- Lower body of a 45 A contactor: holds the magnet and coil, and carries the contact housing.
- Datum: magnet axis on the mounting plate; z off the plate, in mm.
- Plate: M4 screws at (38, 37.5) and (-38, -37.5), heads 8 wide.
- Fixed core: 20 wide in x, 52 long, underside at z = 4.5 on a cushion squeezed to 2.
- Coil former: rests at z = 12.5, fixed at (±25, 0). Contact springs pull it upward with 4 x 10.6 = 42 N.
- Contact housing: 85 x 61, seated at z = 63.5, screws at (37, 25.5) and (-37, -25.5).
- Fingers 4 wide leave at both x ends and sink 6 below that seat. An interlock lug, 14 wide and 6.75 high, enters just under it, slotted 8.1 wide to let the finger through.
- Microswitch: seat at x = 49, screws at (y, z) = (-2, 43.4) and (20.2, 53.7).
- Coil connectors, 8.8 x 5, enter from +x at y = ±11, z = 13.8. No 12 mm finger may follow.
- 230 V inside; must not feed a fire. 40 °C, dusty.
- 6,000 a year.

So many seats at different heights, round live parts, call for one insulating moulding. Glass-filled PA6 is stiff enough for a magnet that hammers, and the V0 grade puts itself out.

The body is an open-topped box, 86 x 62 mm at the foot. Half a degree of draft inside and out takes its walls from 3 mm at the floor to about 2 at the top, with a 1.25 radius at their feet. An 89 mm square foot, 2.5 thick, brings the plate screws outside the box, where a screwdriver reaches them.

Two ribs 20.4 mm apart hold the core's lowest 4 mm. Round posts carry the coil former. The two corner towers for the housing's screws are cored from below, as solid ones would sink.

Each end wall has a window 14.4 wide and 7 deep: the interlock's lug fits with 0.14 mm each side at the sill, where draft narrows the window to 14.28, and a finger at full stroke keeps 1 mm. The connector openings are 9.5 x 6, too small for the test finger. Two bosses on the +x wall carry the microswitch.

The model, in build123d:

```python
"""Contactor base."""

from math import copysign
from build123d import *

DRAFT, WALL, PILOT = 0.5, 2.5, 2.4
ROOT = WALL / 2
SPACING = 110
BASE = (86, 62)
BASE_FOOT = 89
STROKE = 6
NOTCH = (14.4, 7)
STACK = 20
CORE_Z = 4.5
FIXED_YOKE = 8
FIXED_LEGS = 15
MOVING_YOKE = 10
MOVING_LEGS = 20
BOBBIN_Z = CORE_Z + FIXED_YOKE
POLE_Z = BOBBIN_Z + FIXED_LEGS
DECK = POLE_Z + STROKE + MOVING_LEGS + MOVING_YOKE
FINGER_T = 7
BOBBIN_SCREWS = GridLocations(50, 0, 2, 1).locations
ENDS = [Rot(), Rot(Z=180)]
FOOT_SCREWS, DECK_SCREWS, ROOF_SCREWS = ([end * Pos(*at) for end in ENDS] for at in ((38, 37.5), (37, 25.5), (36.7, 11)))
TAG_T = 0.8
TAG_L = 12
TAG_Z = 0.9
TAGS = [Pos(27.5, y) * Rot(Z=-90) for y in (-11, 11)]
MICRO = (10.3, 27.8, 15.9)
MICRO_HOLES = [(-2, 13.1), (20.2, 2.8)]
PLUNGER = 2.8
PRESSED = 1.8
AUX_SEAT = 49
AUX_X = AUX_SEAT + MICRO[0] / 2
AUX_AT = [Pos(AUX_X, 0, FINGER_T + PLUNGER - PRESSED) * Rot(Y=180), Pos(AUX_X, 0, PRESSED - PLUNGER - STROKE)]
AUX_SCREWS = [Pos(AUX_SEAT, y, (at * Pos(Z=-below)).position.Z) * Rot(Y=90) for at in AUX_AT for y, below in MICRO_HOLES]
UNDER = (Align.CENTER, Align.CENTER, Align.MAX)
CUT = Mode.SUBTRACT


def grown(size, by):
    return [side + 2 * by for side in size]


def drafted(amount, angle=DRAFT, mode=Mode.ADD):
    """Extrudes the sketch along z, and drafts its sides from the sketch's plane."""
    prisms = extrude(amount=amount, dir=(0, 0, 1), mode=Mode.PRIVATE)
    box = prisms.bounding_box()
    neutral = Plane.XY.offset(box.min.Z if amount > 0 else box.max.Z)
    add([prism.draft(prism.faces().filter_by(Axis.Z, reverse=True), neutral, copysign(angle, amount)) for prism in prisms.solids()], mode=mode)


def round_roots(piece, z, radius=ROOT):
    """Fillets the corners where walls rise from a floor at height z."""
    level = piece.edges().filter_by_position(Axis.Z, z - 0.01, z + 0.01)
    fillet([edge for edge in level if all(piece.part.is_inside(edge @ 0.5 + (0, 0, step), 0.01) for step in (-0.1, 0.1))], radius)


def pilots(places, top, depth):
    """Cored holes for 2.9 mm thread-forming screws."""
    with Locations([at * Pos(Z=top) for at in places]):
        Cone(PILOT / 2 - depth / 200, PILOT / 2 + depth / 200, depth, align=UNDER, mode=CUT)


def switch_bosses(places):
    with Locations(places):
        Cone(3.2, 3, 7.5, align=UNDER)
    pilots(places, 0, 6.5)


def coil_window(tag):
    """Lets an insulated receptacle, but no finger, in to a coil tag."""
    return tag * Pos(0, TAG_L + 3, BOBBIN_Z + TAG_Z + TAG_T / 2) * Box(9.5, 6, 6, mode=Mode.PRIVATE)


with BuildPart() as base:
    with BuildSketch():
        RectangleRounded(*BASE, 4)
    drafted(DECK)
    with BuildSketch():
        RectangleRounded(BASE_FOOT, BASE_FOOT, 4)
        with Locations(FOOT_SCREWS):
            Circle(4.5 / 2, mode=CUT)
    extrude(amount=WALL)
    with BuildSketch(Plane.XY.offset(DECK)) as room:
        Rectangle(*grown(BASE, -WALL))
        with Locations(DECK_SCREWS):
            Rectangle(8, 8, mode=CUT)
        fillet(room.vertices(), 2)
    drafted(WALL - DECK, mode=CUT)
    round_roots(base, WALL)
    with BuildSketch(), Locations(DECK_SCREWS):  # the screw towers are cored from the foot
        RectangleRounded(5.6, 5.6, ROOT)
    drafted(DECK - 8, mode=CUT)
    with BuildSketch(Plane.XY.offset(WALL)), GridLocations(STACK + 2.2, 0, 2, 1):  # the core stands between two ribs
        Rectangle(1.8, BASE[1] - 3)
    drafted(6)
    with BuildSketch(Plane.XY.offset(WALL)), Locations(BOBBIN_SCREWS):
        Circle(3.2)
    drafted(BOBBIN_Z - WALL)
    pilots(BOBBIN_SCREWS, BOBBIN_Z, BOBBIN_Z - WALL)
    pilots(DECK_SCREWS, DECK, 8)
    with BuildSketch(Plane.XY.offset(DECK)):  # side windows for the carrier's fingers and the interlock
        Rectangle(SPACING, NOTCH[0])
    drafted(-NOTCH[1], mode=CUT)
    switch_bosses([Pos(Z=DECK) * at for at in AUX_SCREWS[2:]])
    add([coil_window(tag) for tag in TAGS], mode=CUT)

result = base.part
```
